The centre block of our pump is moulded in glass-filled polypropylene, and 3/8-16 stainless screws hold the air chambers and the air valve to it. The screws come out at service, so the block needs durable threads. Each sits in a round boss at least 23.5 mm across, and the hole, which runs deeper, may be threaded up to 19 mm deep from the block's face. The screws reach 14 to 16 mm in. A flat gasket lies over the face, so nothing may stand proud. Air at 7 bar behind the valve can pull each screw with up to 1.6 kN, on top of its tightening. Shop air is moist. There are twelve in each pump, or 48,000 a year. We have bar lathes and ordinary taps.

A screw cut straight into the plastic would wear its thread at every service. This sleeve gives it a brass one, and holds in the block by a larger thread of its own. Free-cutting brass suits the number needed, turns quickly from bar and doesn't rust.

Inside is the 3/8-16 thread, right through. Outside is 3/4-16, which leaves 2.2 mm of plastic round it in the 23.5 mm boss. Twice the screw's diameter gives the plastic twice the thread area: over 16 mm, and counting half the surface, 1.6 kN shears it at 3.3 MPa instead of 6.7. The length is 16 mm, as far as the longest screws reach, and the insert screws in flush, so the gasket lies flat. It has no flange.

The model, in CadQuery:

```python
"""Insert."""

import cadquery as cq

INCH = 25.4
UNC_3_8 = (9.525, INCH / 16)
UNF_3_4 = (19.05, INCH / 16)
INSERT_3_8 = (17.5, 16)

bore = UNC_3_8[0]
outside = UNF_3_4[0]
length = INSERT_3_8[1]

result = cq.Workplane("XY").circle(outside / 2).circle(bore / 2).extrude(length)
```
